- One side wall of a floor-standing control console, 40 a year.
- Datum: floor and console front; y runs backwards. The wall stands on a plinth at z = 30.
- The front sheet follows (0, 30), (0, 985), (-70, 985), (-70, 1040), (200, 1120). From there a face panel leans back 15° for 250 to the roof, which runs 145 back, square to the face.
- A removable back panel lies at y = 350 up to z = 1,120, and leans back 15° from there to the roof. Its flanges overlap the wall outside, with M4 screws at y = 338, z = 80, 560 and 1,060.
- The wall carries a mains isolator at (295, 880) and a cable gland at (295, 90), both for 22 mm holes.
- It bears half of 10 kg of electrical gear, on a gear plate whose flange is spot welded to the wall's inner face at y = 30 to 55, z = 110 to 950. Indoor dust.

Every neighbour meets this wall at an edge or lies flat on it, so it needs no flange of its own. It is a flat laser-cut blank of 2 mm DC01 with nine corners. The front, face, roof, plinth and gear plate are welded to it, and they give it the stiffness that a flat sheet lacks.

Up to z = 1,120 the rear edge stands at y = 348, which leaves 2 mm to the back panel. Above that it slopes back to y = 405 at the roof, where the gap runs out.

The back panel comes off for service, so its threads must last. M4 in 2 mm of sheet has fewer than three turns. Three 5.4 mm holes therefore take pressed-in clinch nuts, 10 mm from the rear edge.

The isolator and gland get plain 22.3 mm holes. The wall is powder coated with the welded console, and the threads are masked.

CAD program (CadQuery, mm):

```python
"""Console right side."""

from math import cos, radians, sin
import cadquery as cq

SHEET = 2
CLINCH = {4: (5.4, 7.9), 5: (6.4, 8.7)}  # clinch nuts: hole, body
CONSOLE_D = 350
PLINTH = (400, 420, 30)
DESK = [(0, PLINTH[2]), (0, 985), (-70, 985), (-70, 1040), (200, 1120)]
FACE_TILT = 15
FACE_H = 250
FACE_D = (CONSOLE_D - DESK[-1][0]) * cos(radians(FACE_TILT))
BACK_SCREWS = (80, 560, 1060)
ISOLATOR_AT = (295, 880)
MAINS_AT = (295, 90)


def on_face(up, back):
    """Depth and height of a point on the console's tilted head."""
    a = radians(FACE_TILT)
    return DESK[-1][0] + up * sin(a) + back * cos(a), DESK[-1][1] + up * cos(a) - back * sin(a)


def console_side():
    return (
        cq.Workplane("YZ")
        .polyline([
            *DESK,
            on_face(FACE_H, 0),
            on_face(FACE_H, FACE_D),
            (CONSOLE_D - SHEET, DESK[-1][1]),
            (CONSOLE_D - SHEET, PLINTH[2]),
        ])
        .close()
        .extrude(SHEET)
        .pushPoints([(CONSOLE_D - 12, z) for z in BACK_SCREWS])
        .circle(CLINCH[4][0] / 2)
        .cutBlind(SHEET)
    )


result = (
    console_side()
    .pushPoints([ISOLATOR_AT, MAINS_AT])
    .circle(22.3 / 2)
    .cutBlind(SHEET)
)
```
